Two of these pieces a year form the long lower sides of a frame that hangs under a stage platform and carries a small lift. Measured along the piece from its middle, 60 mm square uprights hold it from above at ±830 mm, and 60 mm deep cross-beams meet its inner side at −830, −520, −30 and +830 mm; thin struts at 58° give some more support from above. The hardest load comes from the cross-beam at −520 mm, which pushes down with 2.9 kN while the lift works at its rating.

This is a beam hung at its ends, with most of its load 310 mm from one of them. I leave the struts out of the sum: 2.9 kN × 0.31 × 1.35 / 1.66 = 0.73 kN m. A 60 × 60 × 3 hollow section in S235 has a section modulus of about 12.0 cm³, which gives 61 MPa. That leaves the struts to add stiffness, not to save the beam.

The 60 mm square also suits the neighbours. The uprights stand on a top face of their own width, and the cross-beams butt against a side as deep as they are, so both need only square cuts. The rail's corners are rounded to 4 mm, though, which leaves 52 mm of each face flat: two walls of every upright and cross-beam land on the roundings, and there the weld must fill a groove up to 4 mm deep.

The length is 1,720 mm, so the ends finish flush with the outer faces of the uprights. Both ends are sawn square, and there are no holes; every steel piece that meets the rail is welded to it.

The model, in build123d:

```python
"""Hang rail."""

from collections import namedtuple
from math import radians, tan
from build123d import *

Section = namedtuple("Section", "kind w h wall")
Cut = namedtuple("Cut", "section length mitre bevel holes", defaults=(0, 0, ()))  # mitres lean toward each other, bevels are parallel
SIDES = (-1, 1)
PITCH = {3: 0.5, 4: 0.7, 5: 0.8, 6: 1, 8: 1.25, 10: 1.5, 12: 1.75, 16: 2, 24: 3}  # ISO 261
TAP_RUNOUT = 3  # pitches of pilot hole under a blind thread
DRILL_POINT = 118
CORNER = 1  # inside corner radius
SHS_60 = Section("box", 60, 60, 3)
CORE_AT = 830
HANG_RAIL = Cut(SHS_60, 2 * CORE_AT + SHS_60.w)


def profile(section):
    kind, w, h, wall = section
    with BuildSketch() as sketch:
        if kind == "box":
            RectangleRounded(w, h, CORNER + wall)
            RectangleRounded(w - 2 * wall, h - 2 * wall, CORNER, mode=Mode.SUBTRACT)
        elif kind == "tube":
            Circle(w / 2)
            Circle(w / 2 - wall, mode=Mode.SUBTRACT)
        elif kind == "round":
            Circle(w / 2)
        elif kind == "rect":
            Rectangle(w, h)
        elif kind == "angle":
            Polygon((0, 0), (w, 0), (w, wall), (wall, wall), (wall, h), (0, h), align=None)
        else:
            Rectangle(w, h, align=(Align.CENTER, Align.MIN))
            with Locations((0, wall)):
                Rectangle(w - 2 * wall, h, align=(Align.CENTER, Align.MIN), mode=Mode.SUBTRACT)
    return sketch.sketch


def bore(hole):
    """What drill and tap take out."""
    with BuildPart() as tool:
        with BuildSketch(Plane.XZ):
            outline = [(0, 0), (hole.d / 2, 0), (hole.d / 2, hole.depth), (0, hole.depth)]
            if hole.blind:
                core, floor = (hole.d - PITCH[hole.d]) / 2, hole.depth + TAP_RUNOUT * PITCH[hole.d]
                outline[3:] = [(core, hole.depth), (core, floor), (0, floor + core / tan(radians(DRILL_POINT / 2)))]
            Polygon(*outline, align=None)
        revolve(axis=Axis.Z)
    return Plane(hole.at, z_dir=hole.along) * tool.part


cut = HANG_RAIL

with BuildPart() as member:
    extrude(Plane.YZ * profile(cut.section), cut.length / 2 + cut.section.w + cut.section.h, both=True)
    for end in SIDES:
        inward = (-end, tan(radians(cut.mitre)), end * tan(radians(cut.bevel)))
        split(bisect_by=Plane((end * cut.length / 2, 0, 0), z_dir=inward))
    for hole in cut.holes:
        add(bore(hole), mode=Mode.SUBTRACT)

result = member.part
```
